Front frame of a temperature controller, seen and touched daily; 400 a year.

Datum: middle of the controller's seat on the panel; x right, y up, z forward, in mm.
- It goes over a case rim 3.5 high and 95 long: 47.6 tall left of x -3, 49.6 right of x 2. Four barbs on the rim, top and bottom at x ±25, are 6 wide and 0.7 proud at z 2.2. Behind that their backs slope down to the rim, at 35° to z, so that they catch on an edge at z 1.5 and a firm pull frees the frame.
- It carries a display board, 86 x 39.5, front face at z 6, with 2.2 tapping screws at x 1.5 and 30, y ±16.3.
- Keys at y ±10.7: caps of 11 at x 9.5, of 9 at x 23.25 and 37; tops at z 17.5.
- Digits centred on x -21.5, behind a smoked filter 42 x 40.5 x 0.5 that is centred on x -22.5, read from above by someone standing.
- Must resist flame, fingers and alcohol wipes.

Keys, window, screw posts and catches all belong to one visible piece, and it has to be flame-retardant: injection moulded PC-ABS V0. At 400 a year the tool is a real cost, accepted for the finish.

The face stands at z 16, so the key caps rise 1.5 mm above it and are easy to find. Their holes have 0.3 mm of play all round. The outline follows the case's rim and steps up from display to keys; the walls slope inward to the face, which also frees the piece from the mould.

The display's opening is 37.5 x 36.5 mm. Its edge is a 0.8 mm land, then a 30° bevel, so that the frame doesn't hide digits from a standing reader. The filter is glued behind it.

Four posts reach down to the board, with pilot holes for the screws. The barbs catch in four windows, 8 mm wide, near the rim. They need two slides in the mould, but no screws show.

The part in CadQuery (millimetres):

```python
"""Bezel."""

import cadquery as cq

SIDES = (-1, 1)
BEZEL, BEZEL_FACE = (100, 52.5, 54.5), (94, 45.5, 49)  # length, and height round the display and round the keys
BEZEL_H, BEZEL_STEP, LAND = 16, (-3, 2), 0.8
DISPLAY_X, DISPLAY, DISPLAY_BEVEL = -21.5, (37.5, 36.5), 30
KEY_XS, KEY_ROW, KEY_LARGE, KEY_SMALL = (9.5, 23.25, 37), 10.7, 11, 9
CASE_WALL = 2
CASE_RIM = (95, 47.6, 49.6)
CASE_RIM_T, DRAFT, RIB_DRAFT = 3.5, 1, 0.6
SNAP_XS = (-25, 25)
SNAP_W = 6
SNAP_SILL = 1.5
ROOT_R = 0.6
COVE_R = 0.8
DISPLAY_BOARD_TOP = 6
BOARD_SCREWS = [(x, s * 16.3) for x in (1.5, 30) for s in SIDES]


def circles(z, points, d):
    """Circles of one size, for posts and holes."""
    return cq.Workplane(origin=(0, 0, z)).pushPoints(points).circle(d / 2)


def bezel_outline(z, size, r, inset=0):
    """The bezel's section, which steps up from the display to the keys."""
    end, low, high = (length / 2 - inset for length in size)
    half = [(end, high), (BEZEL_STEP[1], high), (BEZEL_STEP[0], low), (-end, low)]
    points = half + [(x, -y) for x, y in reversed(half)]
    outline = cq.Face.makeFromWires(cq.Wire.makePolygon([cq.Vector(x, y, z) for x, y in points], close=True))
    return outline.fillet2D(r, outline.Vertices()).outerWire()


def bezel_room():
    """The bezel's hollow, whose mouth goes over the case's rim."""
    room = cq.Solid.makeLoft(
        [
            bezel_outline(0, CASE_RIM, 3.2, -0.25),
            bezel_outline(CASE_RIM_T + 0.5, CASE_RIM, 3.1, -0.15),
            bezel_outline(BEZEL_H - CASE_WALL, BEZEL_FACE, 2.5, 1.5),
        ],
        True,
    )
    return cq.Workplane(obj=room).edges(">Z").fillet(COVE_R)


def snap_windows():  # for the case's barbs
    return (
        cq.Workplane(origin=(0, 0, (SNAP_SILL + CASE_RIM_T) / 2))
        .pushPoints([(x, 0) for x in SNAP_XS])
        .box(SNAP_W + 2, 2 * BEZEL[2], CASE_RIM_T - SNAP_SILL)
        .edges("|Y")
        .fillet(COVE_R)
    )


rim = bezel_outline(LAND, BEZEL, 5)
ceiling = BEZEL_H - CASE_WALL

part = (
    cq.Workplane(obj=cq.Solid.makeLoft([rim, bezel_outline(BEZEL_H, BEZEL_FACE, 4)]))
    .edges(">Z")
    .fillet(2)
    .union(cq.Workplane(obj=cq.Solid.extrudeLinear(rim, [], cq.Vector(0, 0, -LAND))))
    .cut(bezel_room())
    .cut(snap_windows())
)

# screw posts, with their roots filleted into the ceiling
posts = circles(DISPLAY_BOARD_TOP, BOARD_SCREWS, 4.3).extrude(ceiling - DISPLAY_BOARD_TOP + ROOT_R, taper=-DRAFT)
part = (
    part.union(posts)
    .edges(cq.selectors.BoxSelector((0, -18, ceiling - 0.1), (32, 18, ceiling + 0.1)))
    .fillet(ROOT_R)
)
pilots = circles(DISPLAY_BOARD_TOP, BOARD_SCREWS, 1.85).extrude(8, taper=RIB_DRAFT).edges(">Z").fillet(0.6)
part = part.cut(pilots)

# keys
for x, d in zip(KEY_XS, (KEY_LARGE, KEY_SMALL, KEY_SMALL)):
    part = part.cut(circles(BEZEL_H, [(x, KEY_ROW), (x, -KEY_ROW)], d + 0.6).extrude(-CASE_WALL))

# display
opening = cq.Sketch().rect(*DISPLAY).vertices().fillet(1.2)
sill = cq.Workplane(origin=(DISPLAY_X, 0, ceiling + LAND))
part = part.cut(sill.placeSketch(opening).extrude(-LAND))
part = part.cut(sill.placeSketch(opening).extrude(CASE_WALL, taper=-DISPLAY_BEVEL))

result = part
```
